This gear drives a long tube that bends a robot's wrist. It sits at the tube's rear end, which is the datum.

- Tube: 30 mm outside, with a keyseat from 7 to 23 mm for a low key 8 mm wide that needs a keyway 2 mm deep in the hub.
- Driving gear: module 2, 26 teeth, 20° spur, 57 mm away; its teeth run from 0.5 to 13.5 mm.
- A ball bearing, 30 x 55 x 13, starts at 24 mm. Its inner ring turns with the tube and must be held back against this gear.
- Another gear turns 7 mm behind the tube's end.
- A 9 mm port in the housing points at the tube 18.5 mm from its end, for a hexagon key.
- 22.5 N m at peak, both ways; 2,500 rpm; grease.
- Yearly need: 200.

At 57 mm centres the gear gets 57 - 26 = 31 teeth, 66 mm across the tips. A face of 14 mm covers the mate's 13. The peak tooth force is 22.5 / 0.031 = 726 N, so wear at 2,500 rpm matters more than strength. The gear is hobbed from 16MnCr5, case-hardened, and ground in the bore.

It is 24 mm long and fills the space from the tube's end to the bearing, so nothing stands out toward the gear behind. The last millimetre is turned down to 35 mm, so it touches only the bearing's inner ring and not the seal or the outer ring. A keyway that was only broached would leave a skin over itself there, 0.5 mm thick in the middle and 0.04 mm at the corners, and once hardened it would crack off beside the bearing. So the collar is milled open before hardening, over the keyway's full 8 mm width and the full millimetre of length; the rest of the collar still holds the ring.

The hub is 46 mm across, which leaves 8 mm of wall for an M5 set screw. The screw sits at 18.5 mm, in front of the port, and opposite the keyway. It can be tightened after the gear has been pushed on inside the housing.

The model, in FreeCAD:

```python
"""Tube gear."""

import math
import FreeCAD as App
import Part
from FreeCAD import Vector


def polar(radius, angle):
    return Vector(radius * math.cos(math.radians(angle)), radius * math.sin(math.radians(angle)), 0)


KEY = {15: (5, 5, 3, 2.3), 22: (6, 6, 3.5, 2.8), 30: (8, 5, 3.1, 2), 35: (10, 8, 5, 3.3), 45: (14, 6, 4, 2.1)}  # DIN 6885-1 by shaft: width, height, depth in shaft and hub; 30 and 45, the tubes' sizes, to DIN 6885-3
BACKLASH = 0.12
MODULE, TEETH, FACE = 2, 31, 14
TIP = MODULE * (TEETH / 2 + 1)
GEAR_SCREW = 18.5
TUBE_GEAR_LENGTH = 24
SHAFT_D, HUB_D, COLLAR_D = 30, 46, 35
SCREW = 5
EDGE = 0.3  # chamfer on the corners that stand out


def turned(profile):
    """A (radius, height) profile revolved about the z axis."""
    points = [Vector(r, 0, z) for r, z in profile]
    face = Part.Face(Part.makePolygon(points + points[:1]))
    return face.revolve(Vector(0, 0, 0), Vector(0, 0, 1), 360)


def tooth_half(module, teeth, r):
    """Half the angle, in degrees, that a 20 degree involute tooth takes at a radius."""
    pitch = module * teeth / 2

    def involute(radius):
        a = math.acos(min(1, pitch * math.cos(math.radians(20)) / radius))
        return math.tan(a) - a

    return math.degrees((math.pi * module / 2 - BACKLASH) / (2 * pitch) + involute(pitch) - involute(r))


def tooth_gaps():
    """The cutters for the gaps between the teeth."""
    root = TIP - 2.25 * MODULE
    foot = max(root + 0.3, MODULE * TEETH / 2 * math.cos(math.radians(20)))
    radii = [foot, (foot + TIP) / 2, TIP + 0.2]
    flank = [polar(r, 180 / TEETH - tooth_half(MODULE, TEETH, r)) for r in [root, *radii]]
    other = [Vector(p.x, -p.y, 0) for p in flank]
    outer = Vector(TIP + 1, 0, 0)
    gap = Part.Wire([
        Part.Arc(flank[1], flank[2], flank[3]).toShape(),
        Part.makeLine(flank[3], outer),
        Part.makeLine(outer, other[3]),
        Part.Arc(other[3], other[2], other[1]).toShape(),
        Part.makeLine(other[1], other[0]),
        Part.makeLine(other[0], flank[0]),
        Part.makeLine(flank[0], flank[1]),
    ])
    cutter = Part.Face(gap).extrude(Vector(0, 0, FACE))
    return [cutter.rotated(Vector(0, 0, 0), Vector(0, 0, 1), 360 * (k + 0.5) / TEETH) for k in range(TEETH)]


blank = turned([
    (TIP - EDGE, 0),
    (TIP, EDGE),
    (TIP, FACE - EDGE),
    (TIP - EDGE, FACE),
    (HUB_D / 2, FACE),
    (HUB_D / 2, TUBE_GEAR_LENGTH - 1 - EDGE),
    (HUB_D / 2 - EDGE, TUBE_GEAR_LENGTH - 1),
    (COLLAR_D / 2, TUBE_GEAR_LENGTH - 1),
    (COLLAR_D / 2, TUBE_GEAR_LENGTH - EDGE),
    (COLLAR_D / 2 - EDGE, TUBE_GEAR_LENGTH),
    (SHAFT_D / 2 + EDGE, TUBE_GEAR_LENGTH),
    (SHAFT_D / 2, TUBE_GEAR_LENGTH - EDGE),
    (SHAFT_D / 2, EDGE),
    (SHAFT_D / 2 + EDGE, 0),
])

# A bore with a keyway on its +x side and a set screw opposite
width, _, _, deep = KEY[SHAFT_D]
keyway = Part.makeBox(SHAFT_D / 2 + deep, width, TUBE_GEAR_LENGTH, Vector(0, -width / 2, 0))
screw_hole = Part.makeCylinder(SCREW / 2, (HUB_D - SHAFT_D) / 2 + 1, Vector(-HUB_D / 2, 0, GEAR_SCREW), Vector(1, 0, 0))

tube_gear = blank.cut(keyway).cut(screw_hole)
tube_gear = tube_gear.cut(tooth_gaps())

# opens the collar over the keyway, where a thin skin would crack off
opening = Part.makeBox(COLLAR_D / 2 + 1, width, 2, Vector(0, -width / 2, TUBE_GEAR_LENGTH - 1))
tube_gear = tube_gear.cut(opening).removeSplitter()

result = tube_gear
Part.show(result)
```
